This piece lies on the cloth under a sewing presser foot. Millimetres from needle and cloth:

Needles 1.2 thick swing 9 sideways; the user must see the cloth and read the needle's row and middle. The shank carries it on two 2.5 stubs, 4.35 to 7 each side, axis 3.8 back, 4.6 up. It rocks ±15° to cross 4 mm seams. The shank's keel, 8.3 wide with 15° flanks, tip 1.45 up, 4.4 to 5.4 back, must stop it; its 4 mm ball, 3.8 back, 4.2 up, must clear.

A strip spring, pushed in from behind, holds the stubs down. It presses on their flat tops, 0.6 above the axis and rising 6.5° to the back, which also levels the raised sole. Its legs, 4.45 to 6 each side, press up against a roof 6.18 up, 10.3 back. Its web rests 3.37 up, 16.6 back.

Loads: 59 N on one stub, 15 N drag either way, 15 N on the front. Stitches 0.25 high must pass behind. Limit 21 × 34; 60,000 a year.

It must be clear to show the cloth and tough to take knocks, so it is moulded in polycarbonate, gated at the heel.

The plate is 19 × 30.4 × 2.2 mm, with upturned ends. Its 18.6 mm of flat underside spans a 4.8 mm seam at 15°. The needle slot, 10.5 × 3.7 mm, leaves a 1.2 mm needle only 0.15 mm at each end, before play. It flares downwards, because its edges swing towards the needle. A 0.3 mm relief behind it passes the stitches.

The stubs drop into open seats between posts and walls, which take the drag. A bridge on each wall holds a spring leg down; a slide with two blades forms the tunnels. The web snaps between a rib and a 0.5 mm lip.

The keel swings in a blind groove, whose corners are the weak spot under 15 N on the toes and need testing. Three sunk marks show the needle's row and the middle.

CAD program (FreeCAD, mm):

```python
"""Sole."""

from math import cos, radians, sin, tan

import FreeCAD as App
import Part
from FreeCAD import Vector

DRAFT = 1
PIVOT_Y, PIVOT_Z = 3.8, 4.6
STUB_END, PLAY = 7, 0.1
STUB_D = 2.5
STUB_FLAT = 0.6  # above the axis: so wide a flat lets the spring level the sole against dry friction
BALL_R, BALL_Z = 2, 4.2  # the shank's ball swings clear in a dish
GROOVE_FRONT, GROOVE_BACK, GROOVE_Z, STOP_Z = 3.6, 6.1, 1.3, 3.3  # the ridge behind the groove makes its back wall higher, to stop the keel
STRIP = 0.25
WEB_W = 2.6
HUMP_Y = 10.3
HUMP_R = 2
BACK_L = 6
BACK_SLOPE = 23.5
LEG_SLOPE = 6.5
HUMP_Z = PIVOT_Z + (STUB_FLAT - HUMP_R) / cos(radians(LEG_SLOPE)) + (HUMP_Y - PIVOT_Y) * tan(radians(LEG_SLOPE))
SPRING_AT = App.Placement(Vector(0, HUMP_Y, HUMP_Z), App.Rotation(Vector(1, 0, 0), -BACK_SLOPE))
WEB_BACK = SPRING_AT.multVec(Vector(0, BACK_L, HUMP_R))
WEB_FRONT = SPRING_AT.multVec(Vector(0, BACK_L - WEB_W, HUMP_R))
SOLE_HALF, PLATE, TOE_Y, HEEL_Y, CORNER_R = 9.5, 2.2, -12.1, 18.4, 1.2
SOLE_UNDER = [(-12.8, 5.1, 0), (-8.4, 0, 5.5), (14.5, 0, 8), (20, 2.5, 0)]
SOLE_TOP = [(20, 4.1, 0), (14, PLATE, 10), (-8.4, PLATE, 3.5), (-11.5, 5.7, 1), (-12.8, 5.7, 0)]
NOTCH_HALF, NOTCH_Y = 3.2, -7.9
SLOT_W, SLOT_FRONT, SLOT_BACK, SLOT_Z = 10.5, -2, 1.7, 1.4
RAMP_Y, SILL_FRONT, SILL_BACK, SILL_Z = -6.5, 1.9, 8, 2.6
RELIEF_W, RELIEF_DEPTH = 9.8, 0.3  # lets dense stitches pass under the sole
SLOT_FLARE = [(SLOT_Z, SLOT_W, SLOT_FRONT, SLOT_BACK), (0.9, 10.55, -2.15, 1.85), (RELIEF_DEPTH, 10.6, -2.3, 2.9), (-0.1, 11.2, -2.7, 3.6)]
WALL_IN, WALL_OUT, BAY_HALF, BRIDGE_BACK, POST_STEP_Z = 4.4, 7.6, 6.3, 11, 4.9
WALL_SIDE = [(0.5, 1, 0), (0.5, PLATE, 0), (1.3, PLATE, 0.7), (1.4, 4.3, 0.8), (2.2, 5.5, 0.5), (4.4, 5.5, 0), (4.4, 6.5, 0),
             (9.8, 9.1, 5), (16.7, 6, 0.5), (17.4, 2.6, 0), (14, 1, 0)]
TUNNEL_Z, ROOF_Z = 3.9, HUMP_Z + HUMP_R + STRIP
TUNNEL = [(BRIDGE_BACK, TUNNEL_Z, ROOF_Z), (6.5, 4.9, ROOF_Z - 0.04), (5, 5.2, 6.1)]
LIP_BACK, RIB_W, RIB_L = 18, 7, 1.2  # the spring's web snaps down between the heel's lip and a rib that guards its edge
MARK_W, MARK_DEPTH = 0.7, 0.2
SIDE_MARK_X, SIDE_MARK_L, MID_MARK_Y, MID_MARK_L = 7.8, 2.4, -3.5, 3.6
SHOE_HALF = 4.15


def outline(corners, z=0):
    """A polygon from corners of (x, y, radius)."""
    points = [Vector(x, y, z) for x, y, _ in corners]
    bends = []
    for i, (_, _, r) in enumerate(corners):
        corner = points[i]
        if r:
            back = (points[i - 1] - corner).normalize()
            on = (points[(i + 1) % len(points)] - corner).normalize()
            half_angle = back.getAngle(on) / 2
            middle = (back + on).normalize()
            reach = r / tan(half_angle)
            bends.append((corner + back * reach, corner + middle * (r / sin(half_angle) - r), corner + on * reach))
        else:
            bends.append((corner, corner, corner))
    edges = []
    for i, (start, middle, end) in enumerate(bends):
        edges.append(Part.LineSegment(bends[i - 1][2], start).toShape())
        if corners[i][2]:
            edges.append(Part.Arc(start, middle, end).toShape())
    return Part.Wire(edges)


def rounded(width, length, radius, y=0):
    """Corners of a centred rectangle with rounded corners."""
    return [(-width / 2, y - length / 2, radius), (width / 2, y - length / 2, radius),
            (width / 2, y + length / 2, radius), (-width / 2, y + length / 2, radius)]


def inset(corners, depth):
    """The corners of a right-angled, counterclockwise plan, moved inwards."""
    moved = []
    for i, (x, y, r) in enumerate(corners):
        corner = Vector(x, y, 0)
        before = (corner - Vector(*corners[i - 1][:2], 0)).normalize()
        after = (Vector(*corners[(i + 1) % len(corners)][:2], 0) - corner).normalize()
        turn = before.cross(after).z  # 1 at outer corners, -1 at inner ones
        corner = corner + (after - before) * (turn * depth)
        moved.append((corner.x, corner.y, r - turn * depth if r else 0))
    return moved


def tapered(corners, height, angle=DRAFT):
    """A plan drawn up from z = 0, with draft."""
    top = inset(corners, height * tan(radians(angle)))
    return Part.makeLoft([outline(corners), outline(top, height)], True, True)


def across(corners, half_width):
    """A side profile drawn out to both sides of the middle."""
    profile = Part.Face(outline(corners))
    # x, y of the profile become y, z
    profile.Placement = App.Placement(Vector(-half_width, 0, 0), App.Rotation(Vector(1, 1, 1), 120))
    return profile.extrude(Vector(2 * half_width, 0, 0))


def spring_tunnel():
    """The way of the right spring leg under its bridge."""
    sections = []
    for y, floor, roof in TUNNEL:
        narrower = (BRIDGE_BACK - y) * tan(radians(DRAFT / 2))
        x_in, x_out = WALL_IN - 0.5 + narrower, BAY_HALF - narrower
        sections.append(Part.makePolygon(
            [Vector(x_in, y, floor), Vector(x_out, y, floor), Vector(x_out, y, roof), Vector(x_in, y, roof),
             Vector(x_in, y, floor)]))
    return Part.makeLoft(sections, True, True)


def spring_bay(end):
    """Plan of the room for that leg, from the bridge back to y = end."""
    flare = (end - BRIDGE_BACK) * tan(radians(DRAFT))
    return outline([(WALL_IN - 0.5, BRIDGE_BACK, 0), (BAY_HALF, BRIDGE_BACK, 0), (BAY_HALF + flare, end, 0), (WALL_IN - 0.5, end, 0)])


def side_wall():
    """The sole's right wall, with its bridge, the stub's seat and the post ahead of it."""
    footprint = tapered([(WALL_IN, 0, 0), (WALL_OUT, 0, 0), (WALL_OUT, HEEL_Y, 0), (WALL_IN, HEEL_Y, 0)], 10, DRAFT / 2)
    wall = across(WALL_SIDE, SOLE_HALF).common(footprint)
    # the rounded tops of the post and the bridge, on both sides of the wall
    tops = []
    for edge in wall.Edges:
        c = edge.CenterOfMass
        post_top = 2 < c.y < 2.5 and 5.2 < c.z < 5.6
        bridge_top = 9 < c.y < 10.6 and 8 < c.z < 9
        if edge.BoundBox.XLength < 1 and (post_top or bridge_top):
            tops.append(edge)
    wall = wall.makeFillet(0.3, tops)

    seat_r, seat_z, seat_top = STUB_D / 2 + PLAY, PIVOT_Z + PLAY, PIVOT_Z + PLAY + 2 * STUB_D
    front, back = PIVOT_Y - seat_r, PIVOT_Y + seat_r
    seat_round = Part.Arc(Vector(0, front, seat_z), Vector(0, PIVOT_Y, seat_z - seat_r), Vector(0, back, seat_z)).toShape()
    seat_sides = Part.makePolygon(
        [Vector(0, back, seat_z), Vector(0, back, seat_top), Vector(0, front, seat_top), Vector(0, front, seat_z)])
    stub_seat = Part.Face(Part.Wire([seat_round] + seat_sides.Edges)).extrude(Vector(SOLE_HALF, 0, 0))
    post_step = Part.makeBox(BAY_HALF, PIVOT_Y, PLATE, Vector(0, 0, POST_STEP_Z))
    stub_end = Part.makeBox(STUB_D, 2 * seat_r, PIVOT_Z, Vector(STUB_END + PLAY, front, PLATE))
    bay = Part.Face(spring_bay(HEEL_Y)).extrude(Vector(0, 0, 10))
    return wall.cut(stub_seat).cut(post_step).cut(stub_end).cut(bay).cut(spring_tunnel())


def slot_flare():
    """The needle slot from its narrowest place down to the cloth."""
    sections = [outline(rounded(width, back - front, 0.3, (front + back) / 2), z)
                for z, width, front, back in SLOT_FLARE]
    return Part.makeLoft(sections, True, True)


half = [(NOTCH_HALF, NOTCH_Y, 1), (NOTCH_HALF, TOE_Y, 1), (SOLE_HALF, TOE_Y, CORNER_R), (SOLE_HALF, HEEL_Y, CORNER_R)]
plan = half + [(-x, y, r) for x, y, r in reversed(half)]
hollow = [(RAMP_Y, PLATE, 0), (SLOT_FRONT, SLOT_Z, 0), (SLOT_BACK, SLOT_Z, 0), (SILL_FRONT, SILL_Z, 0), (RAMP_Y, SILL_Z, 0)]
ramp = (PLATE - SLOT_Z) / (SLOT_FRONT - RAMP_Y)
lip_y = WEB_BACK.y + 2 * PLAY
lip = [(lip_y - 1, PLATE, 0), (lip_y - 1, WEB_BACK.z, 0), (lip_y, WEB_BACK.z, 0), (lip_y, TUNNEL_Z, 0),
       (LIP_BACK, TUNNEL_Z, 0.3), (LIP_BACK, SILL_Z, 0)]
rib = tapered(rounded(RIB_W, RIB_L, 0.4), WEB_FRONT.z + 0.6 - SLOT_Z)
groove = tapered(rounded(2 * (SHOE_HALF + PLAY), GROOVE_BACK - GROOVE_FRONT, 0.3), STOP_Z, -DRAFT / 2)
groove = groove.makeFillet(0.25, [e for e in groove.Edges if e.CenterOfMass.z < 0.01])
wall = side_wall()

# plate with upturned toes and heel, and the relief under it
sole = tapered(plan, 8).common(across(SOLE_UNDER + SOLE_TOP, SOLE_HALF + 1))
for z, radius in ((0, 0.45), (PLATE, 0.3)):
    sides = [e for e in sole.Edges if abs(e.CenterOfMass.x) > 9 and abs(e.CenterOfMass.z - z) < 0.01]
    sole = sole.makeFillet(radius, sides)
relief_top = RELIEF_W / 2
relief_bottom = relief_top + 2 * RELIEF_DEPTH * tan(radians(30))
relief = Part.Face(Part.makePolygon([
    Vector(-relief_bottom, 0, -RELIEF_DEPTH),
    Vector(relief_bottom, 0, -RELIEF_DEPTH),
    Vector(relief_top, 0, RELIEF_DEPTH),
    Vector(-relief_top, 0, RELIEF_DEPTH),
    Vector(-relief_bottom, 0, -RELIEF_DEPTH),
])).extrude(Vector(0, HEEL_Y, 0))
sole = sole.cut(relief)

# sill and ridge, with the ball's dish and the keel's groove, and the hollow round the needle slot
sill = Part.makeBox(SLOT_W, SILL_BACK, SILL_Z - SLOT_Z, Vector(-SLOT_W / 2, 0, SLOT_Z))
ridge = Part.makeBox(SLOT_W, SILL_BACK - GROOVE_BACK, STOP_Z - SILL_Z, Vector(-SLOT_W / 2, GROOVE_BACK, SILL_Z))
dish = Part.makeSphere(BALL_R + 2 * PLAY, Vector(0, PIVOT_Y, BALL_Z))
sole = (
    sole.fuse(sill)
    .fuse(ridge)
    .cut(dish)
    .cut(groove.translated(Vector(0, (GROOVE_FRONT + GROOVE_BACK) / 2, GROOVE_Z)))
    .cut(across(hollow, SLOT_W / 2 + 0.1))
)

# walls, heel lip and rib
sole = (
    sole.fuse(wall)
    .fuse(wall.mirror(Vector(0, 0, 0), Vector(1, 0, 0)))
    .fuse(across(lip, BAY_HALF + 0.5))
    .fuse(rib.translated(Vector(0, WEB_FRONT.y - PLAY - RIB_L / 2, SLOT_Z)))
)

# needle slot
flare = slot_flare()
narrowest = max(flare.Faces, key=lambda face: face.CenterOfMass.z)
needle_slot = flare.fuse(narrowest.extrude(Vector(0, 0, PIVOT_Z)))
sole = sole.cut(needle_slot)

# marks for the needle's row and the middle of the stitch
side_mark = Part.Face(outline(rounded(SIDE_MARK_L, MARK_W, 0.2), PLATE - MARK_DEPTH)).extrude(Vector(0, 0, 2 * MARK_DEPTH))
for x in (-SIDE_MARK_X, SIDE_MARK_X):
    sole = sole.cut(side_mark.translated(Vector(x, 0, 0)))
mid_mark = Part.Face(outline(rounded(MARK_W, MID_MARK_L, 0.2), -MARK_DEPTH)).extrude(Vector(0, 0, 2 * MARK_DEPTH))
mid_mark.Placement = App.Placement(
    Vector(0, MID_MARK_Y, PLATE - ramp * (MID_MARK_Y - RAMP_Y)),
    App.Rotation(Vector(0, 0, 1), Vector(0, ramp, 1)))
result = sole.cut(mid_mark).removeSplitter()
Part.show(result)
```
